This cover closes the front half of a reception robot's body, from base to shoulders. It carries two speakers but no structure. Datum: robot axis and floor, front = −y.

- Bottom: round base cover, radius 252, top at z = 353. Top: shoulder cover, an oval 346 × 200, at z = 1,131. A rear half meets it at y = 0.
- Four M4 standoffs end at y = −116.5, at x = ±55, z = 615 and 1,040.
- Speakers, 66 mm square, M3 on 53 mm pitch, at x = ±38, z = 730.
- Cable grommets for 30 mm holes at x = 0, z = 803 and 917.
- Screen brackets, 5 mm thick and 70 high, pass at x = ±105, z = 640 and 930, and drop 7 mm into place.
- Arm pillars, 20 mm, pass sideways at y = −28, z = 1,000 and 1,065.
- Screen backs stand at y = −256 (z = 368), −207 (z = 923, the knee between the two screens) and −111 (z = 1,130), and run straight between.

Make it slim between base and shoulders. 150 a year.

A body cover nearly 800 mm tall, at 150 a year, points to vacuum-formed ABS: a single-sided tool, 6 mm sheet and trimmed openings. Over the half-round form and its closed ends the sheet stretches to about twice its area, which leaves 3 mm on average, the wall drawn here. The form must release forward, so its flanks lean in from the seam.

The outline narrows from the base's circle to a waist 332 mm wide, then widens to the shoulder oval. It stays behind the screens at every height.

A curved front gives screws and speakers no seat. I sink a flat panel, 180 × 470 mm, with 45° sides; its inner face lies at y = −116.5, right on the standoffs. The four mounting holes are 5 mm for M4, and that play lets the fitter even out the seams. Two fields of 37 holes, 5 mm each, let the speakers through.

The bracket slots are 91 × 10 mm: 70 for the bracket, 7 for its drop, and the rest to clear it. The arm pillars get 23 mm holes, so the cover never carries an arm. At the seam it stops 0.5 mm short of the middle.

The part in build123d (millimetres):

```python
"""Front torso shell."""

import functools
import math
from bisect import bisect
from itertools import accumulate
from build123d import *

SIDES = (-1, 1)
CLEAR = {2.2: 2.7, 3: 3.4, 4: 4.5, 5: 5.5, 6: 6.6}  # clearance holes
PLATE = 4  # plates on the robot's frame, which carry the standoffs and the screen brackets
WALL = 3  # plastic covers
GROMMET_HOLE = 30


def pairs(x, *ys):
    """Places left and right of the middle."""
    return [(side * x, y) for y in ys for side in SIDES]


def grid(dx, dy, x=0, y=0):
    """The corners of a rectangle about x, y."""
    return [(x + u * dx / 2, y + v * dy / 2) for u in SIDES for v in SIDES]


def tan(angle):
    return math.tan(math.radians(angle))


COVER_TOP = 353
SEAM = 0.5  # half the gap between front and rear shells
TUBE = 25
FRAME_X = 85
FRAME_Y = 70
RAIL_HOLE_X = 55
SHELL_RAILS = (615, 1040)
RAIL_Y = FRAME_Y + TUBE / 2 + PLATE
CHEEK_X = FRAME_X + TUBE / 2 + PLATE
HOOK_DROP = 7
CHEEK_H = 70
CHEEKS = (640, 930)
STUD_Y = -28
STUDS = (1000, 1065)
STUD_D = 20
SPINE_T = 5
SHIM_T = 1
SPINE_X = CHEEK_X + SHIM_T
CABLE_WAYS = (803, 917)  # heights at which the screens' cables pass this shell
TORSO_ROWS = [(368, 252.5, 252.5, 2), (416, 228, 228, 2), (465, 209, 208, 2), (514, 196, 192, 2.05), (620, 178, 168, 2.2),
              (800, 166, 150, 2.5), (950, 170, 143, 2.9), (1050, 174, 129, 3), (1130, 173, 100, 3)]
TORSO_LOW = COVER_TOP + 0.7
TORSO_LEAN = 0.025
SHELL_STANDOFF = 30
PANEL_Y = RAIL_Y + SHELL_STANDOFF + WALL  # the flat, sunk panel in front and back
PANEL, PANEL_Z = (180, 470), 830
SPEAKERS, SPEAKER_PITCH = pairs(38, 730), 53
GRILLE_HOLE, GRILLE_PITCH = 5, 8


def smooth(rows, count, sizes=3):
    """Rows at even steps, on curves that pass through the given ones and never overshoot them."""
    steps = [math.dist(a[:sizes], b[:sizes]) for a, b in zip(rows, rows[1:])]
    run = [0, *accumulate(steps)]
    rates = [[(v - u) / h for u, v in zip(a, b)] for a, b, h in zip(rows, rows[1:], steps)]
    slopes = [rates[0], *([2 * p * q / (p + q) if p * q > 0 else 0 for p, q in zip(a, b)] for a, b in zip(rates, rates[1:])), rates[-1]]
    out = []
    for i in range(count):
        s = run[-1] * i / (count - 1)
        k = min(bisect(run, s), len(steps)) - 1
        h, t = steps[k], (s - run[k]) / steps[k]
        out.append([(1 + 2 * t) * (1 - t) ** 2 * a + t * (1 - t) ** 2 * h * p + t * t * (3 - 2 * t) * b + t * t * (t - 1) * h * q
                    for a, b, p, q in zip(rows[k], rows[k + 1], slopes[k], slopes[k + 1])])
    return out


def on_oval(n, turn):
    """A point of the unit oval of fullness n: 2 is a circle, 3 is full."""
    c, s = math.cos(turn), math.sin(turn)
    r = (abs(c) ** n + abs(s) ** n) ** (-1 / n)
    return r * c, r * s


def grille(x, y):
    """A round field of 37 holes."""
    spots = [(GRILLE_PITCH * (i + j / 2), GRILLE_PITCH * j * math.sqrt(0.75)) for i in range(-3, 4) for j in range(-3, 4) if abs(i + j) <= 3]
    return [(x + u, y + v) for u, v in spots]


def on_torso(row, turn):
    """A point of the torso's outline. It leans in from the seam, for draft."""
    z, a, b, n = row
    u, v = on_oval(n, turn)
    return Vector(a * u - math.copysign(1, u) * TORSO_LEAN * b * v * (1 - v) ** 3, -b * v, z)


def torso_normal(before, row, after, turn):
    rise = on_torso(after, turn) - on_torso(before, turn) if before else Vector(0, 0, 1)
    return rise.cross(on_torso(row, turn + 0.001) - on_torso(row, turn - 0.001)).normalized()


def torso_section(before, row, after, wall, count=18):
    """Half a section of the torso, one wall's thickness inside the skin."""
    points = []
    for turn in (math.pi * k / count for k in range(count + 1)):
        normal = torso_normal(before, row, after, turn)
        level = Vector(normal.X, normal.Y, 0)
        points.append(on_torso(row, turn) - level * wall / level.length ** 2)
    return Face(Wire([Edge.make_spline(points, parameters=list(range(count + 1))), Edge.make_line(points[-1], points[0])]))


TORSO_SECTIONS = smooth(TORSO_ROWS, 20, 1)


def panel_recess(wall):
    with BuildPart() as recess:
        with BuildSketch(Plane.XZ.offset(PANEL_Y - wall)):
            with Locations((0, PANEL_Z)):
                RectangleRounded(*(size + 2 * wall * tan(22.5) for size in PANEL), 30 + wall * tan(22.5))
        extrude(amount=110, taper=-45)
        fillet(recess.faces().sort_by(Axis.Y)[-1].edges(), 8 + wall)
    return recess.part


@functools.cache
def torso_body(wall=0, past=0):
    rows = [list(row) for row in TORSO_SECTIONS]
    rows[0][0] -= wall * tan(13)  # the crease above the rim
    sections = [torso_section(rows[k - 1] if k else None, row, rows[min(k + 1, len(rows) - 1)], wall) for k, row in enumerate(rows)]
    with BuildPart() as body:
        loft(sections)
        extrude(sections[0], rows[0][0] - TORSO_LOW + past, dir=(0, 0, -1))
        if past:
            extrude(sections[-1], past, dir=(0, 0, 1))
        add(panel_recess(wall), mode=Mode.SUBTRACT)
    return body.part


@functools.cache
def torso_half():
    with BuildPart() as half:
        add(torso_body())
        add(torso_body(WALL, 5), mode=Mode.SUBTRACT)
        split(bisect_by=Plane.XZ.offset(SEAM))
    return half.part


SHELL_SCREWS, SHELL_HOLE = pairs(RAIL_HOLE_X, *SHELL_RAILS), 5  # the play sets the seams
SPEAKER_SCREWS = [spot for at in SPEAKERS for spot in grid(SPEAKER_PITCH, SPEAKER_PITCH, *at)]
FRONT_HOLES = [(SHELL_HOLE, SHELL_SCREWS), (CLEAR[3], SPEAKER_SCREWS), (GRILLE_HOLE, [spot for at in SPEAKERS for spot in grille(*at)]),
               (GROMMET_HOLE, [(0, z) for z in CABLE_WAYS])]
SPINE_SLOTS, SPINE_SLOT = pairs(SPINE_X + SPINE_T / 2, *(z + HOOK_DROP / 2 for z in CHEEKS)), (CHEEK_H + HOOK_DROP + 14, SPINE_T + 5)
STUD_HOLE = STUD_D + 3

with BuildPart() as shell:
    add(torso_half())
    with BuildSketch(Plane.XZ):
        for d, spots in FRONT_HOLES:
            with Locations(*spots):
                Circle(d / 2)
        with Locations(*SPINE_SLOTS):
            SlotOverall(*SPINE_SLOT, rotation=90)
    extrude(amount=200, mode=Mode.SUBTRACT)
    with BuildSketch(Plane.YZ):
        with Locations(*[(STUD_Y, z) for z in STUDS]):
            Circle(STUD_HOLE / 2)
    extrude(amount=200, both=True, mode=Mode.SUBTRACT)

result = shell.part
```
